The left hand of a greeting robot is hollow, and its finger wires are set and repaired from the back. This part closes that opening.

Datum: the opening's edge on the finger side, and the hand's centre line.

- The opening is 57 mm long towards the wrist and takes in the hand's full width. Its side edges lie on one flat plane, 6 mm behind the hand's middle plane.
- The hand's outer surface is supplied as a file and must run on without a step.
- Two bosses, 6 mm across, have pilot holes for 2.2 mm tapping screws. One is 9 mm from the datum edge and 2 mm to the thumb's side, the other 37 mm and 1 mm. Their tops lie 2.23 mm under the outer surface.
- Tubes and wires fill the hollow below.
- Visitors squeeze the hand with up to 50 N.
- 100 a year.

To run on with the hand, the cover is cut from the same surface, as a domed shell. It is sintered in PA12 and painted with the hand's silver.

The wall is 2.2 mm, so the cover rests on the two bosses with 0.03 mm to spare and its outside stays level with the hand. It has no ribs or lips inside, which leaves the hollow to the tubes and wires. Squeezing is met by the dome and by the bosses under it.

Along the opening's edges it is 0.15 mm smaller on each side, so it can be lifted off without prying; it measures 56.7 mm in length.

Two 2.6 mm holes, square to the surface, take the tapping screws. Two screws are enough for a part that is often removed, since the opening's edges keep it from turning.

CAD program (CadQuery, mm):

```python
"""Palm cover left.

The datum edge lies at z = -311 and the hand's centre line at x = 0. z rises toward the wrist, x points to the thumb's side,
and y points out of the back of the hand, from its middle plane."""

import math
import cadquery as cq

PALM_ROWS = [(-338, 36, -7, 13, 4, 0), (-318, 37, -10, 14, 3.6, 0), (-295, 35, -14, 15, 3, 0), (-273, 28, -16, 15, 2.5, 0),
             (-257, 20, -16, 15, 2.1, 0), (-247, 17, -16, 16, 2, 0), (-234, 18, -18, 18, 2, 0)]
SLIP = 0.15  # between printed pieces that are pushed together
CUFF_END = -238
PALM_WALL, PALM_FLOOR, PALM_COVER_Y, PALM_COVER_Z, PALM_SCREWS = 2.2, -314, 6, (-311, -254), [(1, -274), (2, -302)]


class Skin:
    """A smooth surface about z through rows (z, half width, front y, back y, fullness, lobes)."""

    def __init__(self, rows):
        self.rows = rows
        steps = [math.hypot(b[0] - a[0], max(abs(v - u) for u, v in zip(a[1:4], b[1:4]))) for a, b in zip(rows, rows[1:])]
        self.knots = [0]
        for step in steps:
            self.knots.append(self.knots[-1] + step)
        self.bends = [self.curvatures(column, steps) for column in zip(*rows)]

    @staticmethod
    def curvatures(values, h):
        """Second derivatives of the natural cubic spline through the values."""
        m = [0.0] * len(values)
        for _ in range(40):
            for i in range(1, len(h)):
                kink = (values[i + 1] - values[i]) / h[i] - (values[i] - values[i - 1]) / h[i - 1]
                m[i] = (6 * kink - h[i - 1] * m[i - 1] - h[i] * m[i + 1]) / (2 * (h[i - 1] + h[i]))
        return m

    def row(self, s):
        k = sum(knot <= s for knot in self.knots[1:-1])
        h = self.knots[k + 1] - self.knots[k]
        t = (s - self.knots[k]) / h
        return [(1 - t) * a + t * b - t * (1 - t) * ((2 - t) * m[k] + (1 + t) * m[k + 1]) * h * h / 6
                for a, b, m in zip(self.rows[k], self.rows[k + 1], self.bends)]

    def outer(self, s, angle):
        z, half, front, back, full, lobes = self.row(s)
        mid = (front + back) / 2
        across, ahead = math.sin(math.radians(angle)), math.cos(math.radians(angle))
        r = (abs(across) ** full + abs(ahead) ** full) ** (-1 / full)
        r *= 1 - lobes * math.cos(math.radians(3 * angle)) - lobes ** 2 * math.cos(math.radians(6 * angle))
        depth = front - mid if ahead > 0 else mid - back
        return half * r * across, mid + depth * r * ahead, z

    def inward(self, s, angle, inset):
        p = self.outer(s, angle)
        if not inset:
            return p
        u = [b - a for a, b in zip(self.outer(s, angle - 0.5), self.outer(s, angle + 0.5))]
        v = [b - a for a, b in zip(self.outer(s - 0.5, angle), self.outer(s + 0.5, angle))]
        n = (u[1] * v[2] - u[2] * v[1], u[2] * v[0] - u[0] * v[2], u[0] * v[1] - u[1] * v[0])
        return tuple(a - inset * b / math.hypot(*n) for a, b in zip(p, n))

    def run_to(self, z, angle=0, inset=0):
        low, high = -8, self.knots[-1] + 8
        for _ in range(22):
            s = (low + high) / 2
            low, high = (s, high) if self.inward(s, angle, inset)[2] < z else (low, s)
        return s

    def point(self, z, angle, inset=0):
        """The point at height z, at an angle from the front toward +x, inset under the surface."""
        return cq.Vector(*self.inward(self.run_to(z, angle, inset), angle, inset)[:2], z)

    def outline(self, z, inset=0):
        """The level section, all round."""
        points = [self.point(z, 180 + 10 * k, inset) for k in range(36)]
        return cq.Wire.assembleEdges([cq.Edge.makeSpline(points, periodic=True, parameters=list(range(37)))])

    def solid(self, z0, z1, inset=0, step=22):
        s0, s1 = self.run_to(z0), self.run_to(z1)
        count = max(round((s1 - s0) / step), 3)
        levels = [z0, *(self.row(s0 + (s1 - s0) * k / count)[0] for k in range(1, count)), z1]
        return cq.Solid.makeLoft([self.outline(z, inset) for z in levels])


PALM = Skin(PALM_ROWS)


def tangent(solid, start, end):
    """The tangent plane where a line from outside first meets a skin that faces +y."""
    inside = cq.Edge.makeLine(cq.Vector(*start), cq.Vector(*end)).intersect(solid)
    hit = max(inside.Vertices(), key=lambda v: v.Y)
    face = min(solid.Faces(), key=lambda f: f.distance(hit))
    return cq.Plane(origin=hit.Center(), normal=face.normalAt(hit.Center()))


CLEAR = 2.6  # clearance holes


def palm_body(inset=0):
    return PALM.solid(PALM_FLOOR, CUFF_END - 6, inset, step=9) if inset else PALM.solid(-336, CUFF_END + 1, step=9)


def palm_cover_field(gap):
    y, z0, z1 = PALM_COVER_Y + gap, PALM_COVER_Z[0] + gap, PALM_COVER_Z[1] - gap
    return cq.Workplane("XY", origin=(-45, y, z0)).box(90, 30 - y, z1 - z0, centered=False)


def make_palm_cover_left():
    """The back of the hand. With it off, the liners, the crimps and the cords' knots lie open."""
    body = palm_body()
    cover = (
        cq.Workplane(obj=body)
        .cut(cq.Workplane(obj=palm_body(PALM_WALL)))
        .intersect(palm_cover_field(SLIP))
    )
    for x, z in PALM_SCREWS:
        plane = tangent(body, (x, 40, z), (x, 0, z))
        cover = cover.cut(cq.Workplane(plane).circle(CLEAR / 2).extrude(4, both=True))
    return cover


result = make_palm_cover_left()
```
